- Holds a gantry robot's main power connector on the back of a steel column; 60 a year.
- Datum: the centre of a round 96 mm opening in the column. Around it are four M5 threads at ±68 mm both ways, in a flat face 178 mm wide.
- The connector's housing has a flange 140 × 43 mm, with four M4 screws at ±65 and ±16 mm. Its contact insert is 104 × 34 mm, ends 2 mm in front of the flange's back and is wired from behind.
- An earth screw sits 150 mm below the datum, with a ring terminal 15 mm across. Keep clear of it.
- Load: the push and pull of a heavy plug with two locking levers, about 200 N by hand.
- Workshop air with coolant mist.

The housing's flange is only 43 mm high and can't cover a 96 mm hole, so an adapter plate has to close it.

I make it 160 mm square. That covers the opening and leaves 12 mm from each M5 hole's centre to the edge, and its lower edge stays 70 mm above the earth screw. The window is 106 × 36 mm, 1 mm larger than the insert on each side.

The plate is S235, 6.35 mm thick, cut by laser, which makes window and outline in one go. The thickness comes from the M4 threads: at 0.7 mm pitch they get nine turns, so the housing needs no nuts behind the plate, where nobody could reach them once it is on the column. The four M5 holes are plain, 5.5 mm. Paint keeps the mist off, with the threads masked. But it also parts the plate from the column, and a metal plate that holds the main power connector must be earthed. So a toothed washer goes under each M5 head, to cut through the paint, and the column's M5 threads are kept free of paint too.

The part in CadQuery (millimetres):

```python
"""Inlet plate."""

import cadquery as cq


def grid(xs, ys):
    return [(x, y) for x in xs for y in ys]


def both(size):
    return (-size, size)


T_LIGHT = 6.35
CLEAR = {4: 4.5, 5: 5.5, 6: 6.6, 8: 9, 10: 11, 12: 12.5, 16: 17.5}
BASE_R = 10
INLET_W = 160
INLET_SCREWS = grid(both(68), both(68))
SUPPLY_INSERT = (104, 34, 24)
HOUSING_SCREWS = grid(both(65), both(16))

plate = (
    cq.Workplane("XY")
    .rect(INLET_W, INLET_W)
    .extrude(T_LIGHT)
    .edges("|Z")
    .fillet(BASE_R)
)

opening = (
    cq.Workplane("XY")
    .rect(SUPPLY_INSERT[0] + 2, SUPPLY_INSERT[1] + 2)
    .extrude(T_LIGHT)
    .edges("|Z")
    .fillet(2)
)

inlet_holes = (
    cq.Workplane("XY")
    .pushPoints(INLET_SCREWS)
    .circle(CLEAR[5] / 2)
    .extrude(T_LIGHT)
)

housing_holes = (
    cq.Workplane("XY")
    .pushPoints(HOUSING_SCREWS)
    .circle(4 / 2)
    .extrude(T_LIGHT)
)

result = plate.cut(opening).cut(inlet_holes).cut(housing_holes)
```
